Please design the track that guides and stops the stay of a cabinet door. A link from the door carries a pin at its end; the pin slides along the track, and the track's end stops the door at 120°.

Datum: the pin's centre at that stop, on the top of the steel deck. x runs to the right.
- Pin: shoulder 8 mm in diameter and 4 long under the link, then a head 13 × 3.1. It travels from x 0 to 215.
- The link's underside runs 9.2 above the deck.
- A spring strip, 20 wide and 0.6 thick, lies on the deck from x -52 to 38. It must be held down at its left end, and it presses the pin's head upward with 70 N near the stop.
- Deck: M5 threads at x -44.8 and 262.
- A panel stands 17 behind the pin's line.
- A cable bush sits in the deck at x 280.9, 7 in front of the pin's line. Its flange is 23.9 in diameter and 1.5 high.

A 200 N pull at the handle, 558 mm from the hinge, acts on the link with a lever of 88 mm: 1.26 kN, at 33° to the track, toward the left and front. We build 1,000 a year.

The pin's head has to run under something and the link over it, so the track is a slotted bridge. Its underside is 6 mm above the deck, which gives the 3.1 mm head 2.9 mm for the spring below it. At 3 mm thick, its top is at 9, just under the link.

The slot is 8.4 mm wide for the 8 mm shoulder. Its left end meets the pin at x 0; at the right the pin keeps 2 mm of air, so only the open door is stopped here. The stop load bears on the slot's edge with 1,260 / (8 × 3) = 53 MPa, low for S235. The track is 28 mm wide, leaving 9.8 mm on each side of the slot.

Both ends are set down to feet with 5.5 mm holes for the deck's threads. The left foot sits 0.6 mm higher than the right, so that it clamps the spring and still lies flat. The right foot is 1 mm shorter than the left and ends at x 268.0. At the left foot's length it would end at 269.0 and overlap the cable bush's flange, which begins at 268.9, by 0.1 mm; the shorter foot leaves 0.9 mm of air. Its hole stays on the deck's thread, with 3.25 mm of steel between it and the foot's end.

It is laser-cut and bent. Zinc plating replaces paint, which the sliding head would scrape off.

The part in CadQuery (millimetres):

```python
"""Stay track. A slotted bridge on the deck; the pin's head runs under it, and its left foot clamps the spring strip.
Here x = 0 is the cabinet's middle, so the pin at the stop (the brief's datum) stands at x -33.9; y = 0 is the pin's line, z = 0 the deck's top."""

import math
import cadquery as cq

HINGE_X = -286
HINGE_Y = 7.5
DOOR_SWING = 120
STAY_PIVOT = (-160, 43)
STAY_L = 340
STAY_PLAY = 0.2
TRACK_Y, TRACK_W, TRACK_T, TRACK_RISE, TRACK_LAND, TRACK_RAMP, TRACK_FOOT, TRACK_SCREW = 67, 28, 3, 6, 14, 16, 22, 7
TRACK_TRIM = 1  # the right foot is so much shorter, to clear the cable bush's flange
BOW_T = 0.6
SHOULDER_D = 8


def stay_slider(swing):
    """The x of the stay's sliding pin when the door stands so many degrees open."""
    dx, dy = STAY_PIVOT[0] - HINGE_X, STAY_PIVOT[1] - HINGE_Y
    a = math.radians(-swing)
    pivot_x = HINGE_X + dx * math.cos(a) - dy * math.sin(a)
    pivot_y = HINGE_Y + dx * math.sin(a) + dy * math.cos(a)
    return pivot_x + math.sqrt(STAY_L ** 2 - (TRACK_Y - pivot_y) ** 2)


def track_ends(beyond=0):
    """The x of the slot's two centres, or so far beyond them. The shut door's pin stays clear of the far end."""
    return stay_slider(DOOR_SWING) + STAY_PLAY - beyond, stay_slider(0) + SHOULDER_D / 2 + beyond


def track_screws():
    return track_ends(TRACK_LAND + TRACK_RAMP + TRACK_FOOT - TRACK_SCREW)


def miter(rise):
    """How far the sheet's upper corners stand outward of the lower ones on a ramp."""
    return TRACK_T * math.tan(math.atan2(rise, TRACK_RAMP) / 2)


top, foot, end = track_ends(TRACK_LAND), track_ends(TRACK_LAND + TRACK_RAMP), track_ends(TRACK_LAND + TRACK_RAMP + TRACK_FOOT)
left, right = miter(TRACK_RISE - BOW_T), miter(TRACK_RISE)

# Bend edges, without the sheet's ends; the inside ones lie between the foot's top and the bridge's underside
bends = cq.selectors.BoxSelector(
    (foot[0] - TRACK_T, -1, -1), (foot[1] + TRACK_T, 1, TRACK_RISE + TRACK_T + 1)
)
inside = cq.selectors.BoxSelector(
    (foot[0] - TRACK_T, -1, TRACK_T - 1), (foot[1] + TRACK_T, 1, TRACK_RISE + 1)
)

track = (
    cq.Workplane("XZ")
    .polyline([
        (end[0], BOW_T),
        (foot[0], BOW_T),
        (top[0], TRACK_RISE),
        (top[1], TRACK_RISE),
        (foot[1], 0),
        (end[1] - TRACK_TRIM, 0),
        (end[1] - TRACK_TRIM, TRACK_T),
        (foot[1] + right, TRACK_T),
        (top[1] + right, TRACK_RISE + TRACK_T),
        (top[0] - left, TRACK_RISE + TRACK_T),
        (foot[0] - left, BOW_T + TRACK_T),
        (end[0], BOW_T + TRACK_T),
    ])
    .close()
    .extrude(TRACK_W / 2, both=True)
    .edges("|Y").edges(inside).fillet(TRACK_T)
    .edges("|Y").edges(bends - inside).fillet(2 * TRACK_T)
)

slot_w = SHOULDER_D + 2 * STAY_PLAY
slot = (
    cq.Workplane("XY", origin=(sum(top) / 2, 0, TRACK_RISE))
    .slot2D(track_ends()[1] - track_ends()[0] + slot_w, slot_w)
    .extrude(TRACK_T)
)
screws = (
    cq.Workplane("XY")
    .pushPoints([(x, 0) for x in track_screws()])
    .circle(5.5 / 2)
    .extrude(TRACK_T + BOW_T)
)

result = track.cut(slot).cut(screws)
```
